- Closes one side of an electrical cabinet and lifts out without hinges. Oil mist and dust must stay outside.
- Opening: 780 mm wide, 480 mm high. Datum: middle of the sill, at the outer face.
- Sill: a slot 8.2 mm wide, 20 mm in from the face, takes two 8 mm pins that stand 4.8 mm below the door.
- Lintel: two round stops, 16 mm in diameter, hang 11 mm down at 120 mm to each side, centred 20 mm in.
- Two latches at 230 mm to each side, centred 403 mm up; each body is 26 × 88 mm.
- Foam strips, 10 × 3 mm, seal the sides.
- 400 a year.

One blank of 1.2 mm DC01, cut by laser and folded on four sides, makes a stiff tray without a frame. At 400 a year it needs no press tool.

Each edge has its own depth. The bottom flange is 32 mm deep, to carry the two pins over the slot 20 mm in. The top flange is 12 mm deep, so its edge meets the round stops just as the face comes flush. The side flanges are 14 mm deep and give the 10 mm foam a full seat.

The door is 776 mm wide, which leaves 2 mm a side and squeezes the 3 mm foam by a third. It is 474 mm high: the 6 mm above lets it rise far enough for the pins to clear the sill. Left bare, that gap would miss the brief: 776 × 6 mm would stand open to mist and dust. So a strip of oil-resistant rubber, 800 × 32 mm and 2 mm thick, is glued along the top of the face so that 16 mm stand up: 6 over the gap and 10 on the lintel. It rises and comes away with the door. The pin holes are 260 mm from the middle, outside the latches. The latch openings have 3 mm corners to match the bodies. They measure 26.5 × 88.5 mm, and the pin holes 8.2 mm: at 26 × 88 mm and 8 mm they would leave the bodies and the pins no play, and paint would make the openings tighter still.

CAD program (build123d, mm):

```python
"""Door."""

import math
from build123d import *

SHEET, BEND_R, BEND_RELIEF, SEAM = 1.2, 1.5, 1.5, 0.15  # thickness, inner bend radius, relief beside a shallow bend, gap at a corner seam
CAB_X0 = -570
CAB_X1 = 370
BASE_Z = 190
CELL = 40
OPENING_H = 480
OPENING_Z0 = BASE_Z + 2 * CELL
SIDE_RAIL_L = CAB_X1 - CAB_X0 - 4 * CELL
PANEL_FLANGE = 32
PANEL_GAP = 1
DOOR_TOP_GAP = 6  # covered by a rubber strip, which is glued to the face
LATCH_DX = 230
LATCH_Z = 673
LATCH_W = 32
LATCH_H = 94
LATCH_PLAY = 0.5  # of a latch body in its opening, on width and height, with room for paint
DOOR_PIN_D = 8
DOOR_PIN_PLAY = 0.2  # of a pin in its hole, on the diameter
DOOR_PIN_DX = 260
DOOR_FLANGE = 14
FORE_STOP_D = 16
Y = Vector(0, 1, 0)
SIDES = (-1, 1)
LOW = (Align.CENTER, Align.CENTER, Align.MIN)


def barrel(d, z0, z1, places=((0, 0, 0),), mode=Mode.ADD):
    """A cylinder from z0 to z1 along the z axis of each place."""
    with Locations(*[(p if isinstance(p, Location) else Pos(*p)) * Pos(0, 0, min(z0, z1)) for p in places]):
        Cylinder(d / 2, abs(z1 - z0), align=LOW, mode=mode)


def bore(d, z0, z1, places=((0, 0, 0),)):
    barrel(d, z0, z1, places, Mode.SUBTRACT)


def rounded(windows, radius, plane=Plane.XY):
    """Rectangles with round corners, each as (x, y, length, width)."""
    with BuildSketch(plane) as sketch:
        for x, y, length, width in windows:
            with Locations((x, y)):
                RectangleRounded(length, width, radius)
    return sketch.sketch


def rim(facet):
    return list(zip(facet, facet[1:] + facet[:1]))


def normal_of(facet):
    return sum((a.cross(b) for a, b in rim(facet)), Vector()).normalized()


def common_edge(a, b, other):
    """The edge of the other facet that lies along a-b, if there is one."""
    way = (b - a).normalized()
    for c, d in rim(other):
        low, high = sorted(((c - a).dot(way), (d - a).dot(way)))
        if max((p - a).cross(way).length for p in (c, d)) < 1e-3 and min(high, (b - a).length) - max(low, 0) > 1:
            return c, d
    return None


def folded(facets, inward, meets=(), t=SHEET, r=BEND_R):
    """Bent sheet through the corners of its outer skin. Each facet is bent from the first one that shares an edge with it, and inward points into the metal of the first.
    Other common edges, and those with the facets of neighbouring pieces in meets, are corner seams."""
    facets, meets = ([[Vector(p) for p in f] for f in group] for group in (facets, meets))
    if normal_of(facets[0]).dot(inward) > 0:
        facets[0].reverse()
    parent = {}
    for k, facet in enumerate(facets[1:], 1):
        parent[k], way, (c, d) = next((j, b - a, e) for j in range(k) for a, b in rim(facets[j]) if (e := common_edge(a, b, facet)))
        if (d - c).dot(way) > 0:
            facet.reverse()
    plates, hinges = [], {}
    for k, facet in enumerate(facets):
        n, lines = normal_of(facet), []
        for i, (a, b) in enumerate(rim(facet)):
            way, back = (b - a).normalized(), 0
            for j, other in enumerate(facets + meets):
                if j != k and (edge := common_edge(a, b, other)):
                    leaves = normal_of(other).cross(edge[1] - edge[0]).normalized()
                    half = math.acos(max(-1, min(1, leaves.dot(way.cross(n))))) / 2
                    inside = t * (leaves.dot(n) < 0)
                    if parent.get(k) == j or parent.get(j) == k:
                        back, hinges[k, j] = (r + inside) * math.tan(half), (i, math.degrees(2 * half), inside)
                    else:
                        back = max(back, inside * math.tan(half) + (SEAM if j < len(facets) else 0))
            lines.append((a - way.cross(n) * back, way))
        plates.append([p + u * ((q - p).cross(v).dot(n) / u.cross(v).dot(n)) for (p, u), (q, v) in zip(lines[-1:] + lines, lines)])
    solids = [Solid.extrude(Face(Wire.make_polygon(plate)), -normal_of(plate) * t) for plate in plates]
    for k, j in parent.items():
        (i, angle, inside), n = hinges[j, k], normal_of(facets[j])
        a, b = rim(plates[j])[i]
        way = (b - a).normalized()
        low, high = sorted((p - a).dot(way) for p in rim(plates[k])[hinges[k, j][0]])
        shallow = [side for (owner, _), (side, turn, _) in hinges.items() if owner == j and turn < 15]  # a bend that meets a shallow one stops short of it
        start, end = (BEND_RELIEF * ((i + s) % len(plates[j]) in shallow) for s in SIDES)
        p, q = a + way * max(low, start), a + way * min(high, (b - a).length - end)
        axis = Axis(p - n * (r + t), way) if inside else Axis(p + n * r, -way)
        solids.append(Solid.revolve(Face(Wire.make_polygon([p, q, q - n * t, p - n * t])), angle, axis))
    return solids


def flap(a, b, way):
    return [a, b, Vector(b) + way, Vector(a) + way]


x, top = SIDE_RAIL_L / 2 - 2 * PANEL_GAP, OPENING_H - DOOR_TOP_GAP
a, b, c, d = (-x, 0, 0), (x, 0, 0), (x, 0, top), (-x, 0, top)
with BuildPart() as part:
    add(folded([[a, b, c, d], flap(a, b, Y * PANEL_FLANGE), flap(b, c, Y * DOOR_FLANGE), flap(c, d, Y * (CELL - FORE_STOP_D) / 2), flap(d, a, Y * DOOR_FLANGE)], Y))
    extrude(rounded([(s * LATCH_DX, LATCH_Z - OPENING_Z0, LATCH_W - 6 + LATCH_PLAY, LATCH_H - 6 + LATCH_PLAY) for s in SIDES], 3, Plane.XZ), -SHEET, mode=Mode.SUBTRACT)
    bore(DOOR_PIN_D + DOOR_PIN_PLAY, 0, SHEET, [(s * DOOR_PIN_DX, CELL / 2, 0) for s in SIDES])

result = part.part
```
